Two of these hold a drone's plastic fuel tank down on its deck. The tank is 230 wide. Across its top run two grooves with a flat floor 18 wide, 82 above the deck; the tank's top is at 86. It stands on two pads of closed-cell foam, each 180 x 20 and 6 thick, that should stay squeezed by 2 mm, so that it can't rattle.

The deck has 4.5 mm holes 127 either side of the tank's middle, in line with each groove, for M4 screws with 7.6 mm heads.

Tank and fuel weigh 3.6 kg. A van jolt of 5 g can throw them upward, which makes 88 N for each of the two. Don't let any edge chafe the tank. Petrol may drip on it. The yearly need is 240.

A strip bent to a hat shape sets the height by itself: screwed down, it holds the tank at the right squeeze without adjusting. I cut it from 1.5 mm 5052-H32, which bends well to a 2 mm inside radius and ignores petrol, and anodise it.

The strip is 16 wide, a millimetre clear of the groove's edges on each side. The underside of its top run lies 82 above the deck, on the groove's floor, and the strip stays below the tank's top. The groove keeps it from creeping along the tank. But the strip's own long edges, left square, would chafe the groove's floor: on the tank's side they are rounded to 0.5 mm all along, before anodising. Inside, the legs are 231.6 apart, so each side has 0.8 mm of play for a moulded tank.

Each foot ends 17.5 mm outside its leg, with a 4.5 hole at 127. Under 88 N each leg pulls with 44 N, 6.7 mm from the screw head's edge. The squeezed pads push as well: soft foam gives up to about 50 kPa, which over their 7200 mm² is 360 N, or 90 N for each of the four legs. Over a section modulus of 5.9 mm³, which the rounded edges leave, the 134 N together make 152 MPa. The sheet yields at about 190 MPa, so it is enough there, but a firmer foam won't do. The tank's side walls push up beside the legs, so the long top run should bend little; a jolt test must show it.

The model, in FreeCAD:

```python
"""Tank strap. The deck's top, on which its feet stand, is at z = 22."""

import FreeCAD as App
import Part
from FreeCAD import Vector

CLEAR = {2: 2.4, 3: 3.4, 4: 4.5, 5: 5.5}
PLATE, DECK = 2, 20  # the deck's thickness; height of its underside
TOP = DECK + PLATE
PAD_FITTED = 4
TANK = (230, 256, 82)
TANK_Z = TOP + PAD_FITTED
TANK_TOP = TANK_Z + TANK[2]
STRAP_W = 16
STRAP_T = 1.5
STRAP_BEND = 2
STRAP_EDGE = 0.5  # rounding of the long edges on the tank's side
STRAP_PLAY = 0.8
STRAP_FOOT = 19
STRAP_SCREW_X = 127
GROOVE = 4


def mirrored(half):
    return [*half, *[(-x, z, r) for x, z, r in reversed(half)]]


def bent(corners, y):
    """The section of a bent sheet from the square corners (x, z, radius) of its outline."""
    points = [Vector(x, y, z) for x, z, r in corners]
    bends = []
    for i, p in enumerate(points):
        r = corners[i][2]
        u = (points[i - 1] - p).normalize()
        v = (points[(i + 1) % len(points)] - p).normalize()
        bends.append((p + u * r, p + (u + v) * (r * (1 - 0.5 ** 0.5)), p + v * r))
    edges = []
    for i, (start, middle, end) in enumerate(bends):
        edges.append(Part.LineSegment(bends[i - 1][2], start).toShape())
        if corners[i][2] > 0:
            edges.append(Part.Arc(start, middle, end).toShape())
    return Part.Face(Part.Wire(edges))


STRAP_TOP, STRAP_SIDE = TANK_TOP - GROOVE, TANK[0] / 2 + STRAP_PLAY

inner, outer = STRAP_BEND, STRAP_BEND + STRAP_T
half = [
    (STRAP_SIDE, STRAP_TOP, inner),
    (STRAP_SIDE, TOP, outer),
    (STRAP_SIDE + STRAP_FOOT, TOP, 0),
    (STRAP_SIDE + STRAP_FOOT, TOP + STRAP_T, 0),
    (STRAP_SIDE + STRAP_T, TOP + STRAP_T, inner),
    (STRAP_SIDE + STRAP_T, STRAP_TOP + STRAP_T, outer),
]
part = bent(mirrored(half), -STRAP_W / 2).extrude(Vector(0, STRAP_W, 0))

# From the top run's underside the rounding runs on round the bends, down the legs and along the feet
part = part.makeFillet(STRAP_EDGE, [e for e in part.Edges
                                    if abs(e.CenterOfMass.z - STRAP_TOP) < 0.01 and e.Length > TANK[0] / 2])

for x in (-STRAP_SCREW_X, STRAP_SCREW_X):
    part = part.cut(Part.makeCylinder(CLEAR[4] / 2, TANK_Z, Vector(x, 0, 0)))

result = part
Part.show(result)
```
